Driving a gripper's jaws takes a double-acting piston with 10 mm of travel at up to 8 bar, which is 1,970 N upward and 1,850 N downward. Heights count from the cylinder's floor, where the piston rests when down: the bore is 56 mm wide above 5.0 and widens to 57 below, a ring wall of 52 mm inside width stands up to 3.5, the roof lies at 20.3, and a 22 mm collar hangs from it to 15.5 and is the upper stop. A 14 mm steel stem, tapped M6 and carrying its own O-ring, comes down through the collar and ends at 4.5 when the piston is down; the bore is sealed by an X-ring of 50.47 × 2.62, and air enters at the floor's edge to lift the piston, and through the bore's wall between 18.75 and the roof to push it down. We build 1,500 a year.

All its working faces are round about one axis, so it is turned from 7075-T6 bar, with rim, seal groove and stem seat in one chucking, and then hard anodised.

The stem guides it. The rim is therefore 55.7 mm and stays off the bore; only the ring touches. The groove, 51.6 mm across, squeezes the 2.62 mm cord by 0.42. It starts at 5.2, just above the widened part of the bore.

A 23 mm recess lets the collar enter. Its floor at 5.5 meets the collar after exactly 10 mm, with the rim still 0.4 mm under the roof. Below 4.0 the body narrows to 50 mm and fits inside the ring wall.

Only a 24 mm foot touches the floor. The rest stands 0.6 mm higher, so air gets under the piston at once. One countersunk M6 screw from below pulls the stem into a seat 1 mm deep.

The part in build123d (millimetres):

```python
"""Piston."""

from build123d import *

PISTON_STROKE = 10
EDGE = 0.3
BORE_D = 56
SEAL_LEAD = 0.8                     # length of the lead-ins on piston and stem
COLLAR_Z = 18.5                     # this and BASE_FLOOR_Z count from the gripper's mounting face, 3 below the cylinder's floor
STEM_D = 14
BASE_FLOOR_Z = 3
PISTON_PLAY, PISTON_H = 0.3, 9.9                    # the stem carries it; only its ring touches the bore
PISTON_FOOT_D, PISTON_FOOT_H = 24, 0.6
PISTON_BELLY_D, PISTON_RIM_Z = 50, 4
PISTON_GROOVE_D = 51.6
PISTON_GROOVE_W = 3.2
PISTON_GROOVE_Z = 5.2
PISTON_RECESS_D = 23
PISTON_RECESS_Z = COLLAR_Z - PISTON_STROKE - BASE_FLOOR_Z
STEM_SEAT_Z = 4.5
PISTON_SCREW_SINK = 0.2
PISTON_SCREW_HOLE, PISTON_SCREW_HEAD = 6.4, 13.44                           # ISO 10642 M6
DOWN = (Align.CENTER, Align.CENTER, Align.MAX)
UNDERSIDE = Rot(180, 0, 0)          # z along -z


def drilled(d, depth):
    """A hole down from each current location."""
    Cylinder(d / 2, depth, align=DOWN, mode=Mode.SUBTRACT)


def countersunk(d, head, depth):
    drilled(d, depth)
    Cone(d / 2, head / 2, (head - d) / 2, align=DOWN, mode=Mode.SUBTRACT)


def section(points):
    """A half section of (radius, z) points, to revolve about z."""
    with BuildSketch(Plane.XZ, mode=Mode.PRIVATE) as half:
        with BuildLine():
            Polyline(*points, close=True)
        make_face()
    return half.sketch


rim, groove, belly = (BORE_D - PISTON_PLAY) / 2, PISTON_GROOVE_D / 2, PISTON_BELLY_D / 2
groove_top = PISTON_GROOVE_Z + PISTON_GROOVE_W
with BuildPart() as piston:
    # The foot stops on the cylinder's floor, the floor of the recess on the collar
    revolve(section([
        (0, 0), (PISTON_FOOT_D / 2, 0), (PISTON_FOOT_D / 2 + PISTON_FOOT_H, PISTON_FOOT_H), (belly - EDGE, PISTON_FOOT_H),
        (belly, PISTON_FOOT_H + EDGE), (belly, PISTON_RIM_Z), (rim - EDGE, PISTON_RIM_Z), (rim, PISTON_RIM_Z + EDGE),
        (rim, PISTON_GROOVE_Z), (groove, PISTON_GROOVE_Z), (groove, groove_top), (rim, groove_top),
        (rim, PISTON_H - SEAL_LEAD), (rim - EDGE, PISTON_H), (PISTON_RECESS_D / 2, PISTON_H),
        (PISTON_RECESS_D / 2, PISTON_RECESS_Z), (STEM_D / 2 + EDGE, PISTON_RECESS_Z), (STEM_D / 2, PISTON_RECESS_Z - EDGE),
        (STEM_D / 2, STEM_SEAT_Z), (0, STEM_SEAT_Z)]), Axis.Z)
    with Locations(UNDERSIDE):
        countersunk(PISTON_SCREW_HOLE, PISTON_SCREW_HEAD + 2 * PISTON_SCREW_SINK, PISTON_H)

result = piston.part
```
